- Intermediate gear of a toy's drive: 3.6:1 from the motor, then 4:1 to the next wheel.
- Turns on a fixed 2 mm steel pin, between case faces at z = 6.2 and 14.6 (z along the pin, from the toy's middle plane).
- Input: acetal pinion, 10 teeth, module 0.5, 20°, shift +0.3, 11.5 mm away, from z = 11.9 to 14.7.
- Output: acetal wheel, 40 teeth, shift −0.3, 12.5 mm away, from z = 7 to 10, floating 0.2 mm.
- The motor's can comes within 4 mm of the pin's axis up to z = 9.8, and its 6 mm nose, on the input axis, reaches z = 11.4.
- 2,080 rpm; at motor stall 13 mN m. Greased once, for life.
- 200,000 pieces a year.

Both neighbours are acetal, so this gear is nylon, PA6: unlike plastics wear less on each other. Injection moulding makes both sets of teeth in one piece, so nothing can slip between them.

The ratios give 36 teeth for the input and 10 for the output. The small teeth, 6.3 mm across the tips, pass the motor's can with 0.85 mm to spare. The 18.7 mm wheel would strike can and nose, so it lies beyond them, from z = 12.1 to 14.4. Even at the end of its 0.2 mm float it clears the nose by 0.5 mm.

At stall the small teeth carry 0.013/0.0025 = 5.2 N over 3 mm of face, about 12 MPa. The wheel's teeth are thinned by 0.14 mm for backlash. The bore is 2.1 mm on the 2 mm pin, and a tapered pocket 1.5 mm deep at the wheel end holds grease.

The model, in CadQuery:

```python
"""First gear."""

import math
import cadquery as cq

MODULE, PINION_TEETH, WHEEL_TEETH = 0.5, 10, (36, 40, 50)
SHIFT, BACKLASH, DEDENDUM = 0.3, 0.14, 1.45  # the backlash comes off the wheels; contact ratio 1.17 with all play taken up
FIRST_Z = (6.4, 12.1, 14.4)
GEAR_BORE = 2.1
GREASE_DEEP = 1.5


def polar(far, angle):
    return far * math.cos(math.radians(angle)), far * math.sin(math.radians(angle))


def slope(angle):
    return math.tan(math.radians(angle))


def gear_sketch(z, teeth, shift):
    """Involute teeth at 20 degrees, one of them on X."""
    pitch_r, press = MODULE * teeth / 2, math.radians(20)
    base_r, root_r, tip_r = pitch_r * math.cos(press), pitch_r + MODULE * (shift - DEDENDUM), pitch_r + MODULE * (shift + 1)
    start = max(base_r, root_r)

    def half_tooth(r):
        angle = math.acos(base_r / r)
        thick = MODULE * (math.pi / 2 + 2 * shift * math.tan(press)) - (BACKLASH if shift < 0 else 0)
        return math.degrees(thick / (2 * pitch_r) + math.tan(press) - press - math.tan(angle) + angle)

    radii = start, 0.55 * start + 0.45 * tip_r, tip_r
    sketch = cq.Workplane("XY", origin=(0, 0, z)).moveTo(*polar(start, -half_tooth(start)))
    for k in range(teeth):
        middle, following = 360 * k / teeth, 360 * (k + 1) / teeth
        rising, falling = ([polar(r, middle + way * half_tooth(r)) for r in radii][::-way] for way in (-1, 1))
        sketch = sketch.threePointArc(*rising[1:]).lineTo(*falling[0]).threePointArc(*falling[1:])
        if root_r < start:
            sketch = sketch.lineTo(*polar(root_r, middle + half_tooth(start)))
            sketch = sketch.lineTo(*polar(root_r, following - half_tooth(start)))
        if k < teeth - 1:
            sketch = sketch.lineTo(*polar(start, following - half_tooth(start)))
    return sketch.close()


teeth = WHEEL_TEETH[0]
low, step, high = FIRST_Z

pinion = gear_sketch(low, PINION_TEETH, SHIFT).extrude(step - low)
wheel = gear_sketch(step, teeth, -SHIFT).extrude(high - step)

grease_r = (GEAR_BORE + 0.8) / 2
grease = cq.Solid.makeCone(
    grease_r, grease_r - GREASE_DEEP * slope(8), GREASE_DEEP, cq.Vector(0, 0, high), cq.Vector(0, 0, -1)
)
bore = cq.Workplane("XY").circle(GEAR_BORE / 2).extrude(20)

result = pinion.union(wheel).cut(bore).cut(cq.Workplane(obj=grease))
```
